Each folding propeller blade swings on one of these pins, two to a rotor. Datum is the underside of the aluminium hub, distances upward along the pin.

The hub is 3 mm thick there, with a 5.00 mm hole. Its flat underside reaches 4 mm from the pin's axis toward the rotor's centre. Next come a washer with 5.3 mm bore from 3 to 4 mm, and the blade root with 5.2 mm bore from 4 to 9 mm. An upper strap has a 5.00 mm pilot bore ending in a stop face at 11.3 mm. An M3 screw comes down through the strap and reaches 6 mm below that face.

The blade pulls sideways with up to 560 N during short bursts. The pin must not turn or climb out of the hub, and the strap must be removable to change a blade. 1,600 a year.

The sideways pull decides this pin. If the strap gave no support, 560 N would act 3.5 mm above the hub. Around the 2.5 mm drilled core the section modulus is 11.2 mm³, so bending reaches 560 x 3.5 / 11.2 = 175 MPa. Stainless 303 can carry that, and it turns and taps well.

The lower end is 5.03 mm in diameter, a 0.03 mm press fit that stops rotation. A head 7.5 mm wide and 0.8 mm thick bears under the hub and prevents the pin from climbing. It stays within the 4 mm flat.

Above the hub the shank is 4.96 mm, free in blade and strap. It ends at 11.3 mm, so the strap clamps against metal instead of pinching the blade. The M3 thread is 7 mm deep for the screw's 6 mm.

CAD program (build123d, mm):

```python
"""Blade pin. The head's upper face is the origin. The pin carries the blade's pull; the screw only clamps the strap to its end."""

import math
from build123d import *

PITCH = {2: 0.4, 2.5: 0.45, 3: 0.5}
DRILL_POINT = 118
PIVOT_PLAY = 0.04
PRESS = 0.03  # interference of the pin in the hub
BUSH_EDGE = 0.2
HUB_T = 4
HUB_END_T = 3
STRAP_T = 2
WASHER_T = 1
BLADE_ROOT_T = 5
BLADE_PIN_D = 5
ROOT_PLAY = 0.3
STRAP_Z = HUB_T + WASHER_T + BLADE_ROOT_T + ROOT_PLAY
BLADE_PIN_L = STRAP_Z + STRAP_T - (HUB_T - HUB_END_T)  # pressed through the hub from below, and piloted in the strap
BLADE_PIN_HEAD, BLADE_PIN_TAP, BLADE_PIN_DRILL = (7.5, 0.8), 7, 8.5


def point_depth(d):
    return d / 2 / math.tan(math.radians(DRILL_POINT / 2))


def tapped_profile(d, tap, drill):
    """Half section of a blind tapped hole, from its mouth downward."""
    core = d - PITCH[d]
    return [(0, 0), (d / 2, 0), (d / 2, -tap), (core / 2, -tap), (core / 2, -drill), (0, -drill - point_depth(core))]


def revolved(points):
    """A body of revolution about Z from its half section (radius, height)."""
    with BuildPart(mode=Mode.PRIVATE) as body:
        with BuildSketch(Plane.XZ) as section:
            Polygon(*points, align=None)
        revolve(section.sketch, Axis.Z)
    return body.part


(head, height), seat, r = BLADE_PIN_HEAD, (BLADE_PIN_D + PRESS) / 2, (BLADE_PIN_D - PIVOT_PLAY) / 2
blind = revolved(tapped_profile(3, BLADE_PIN_TAP, BLADE_PIN_DRILL))
with BuildPart() as pin:
    with BuildSketch(Plane.XZ):
        Polygon((0, -height), (head / 2, -height), (head / 2, 0), (seat, 0), (seat, HUB_END_T - BUSH_EDGE), (r, HUB_END_T), (r, BLADE_PIN_L - BUSH_EDGE), (r - BUSH_EDGE, BLADE_PIN_L), (0, BLADE_PIN_L), align=None)
    revolve(axis=Axis.Z)
    with Locations((0, 0, BLADE_PIN_L)):
        add(blind, mode=Mode.SUBTRACT)

result = pin.part
```
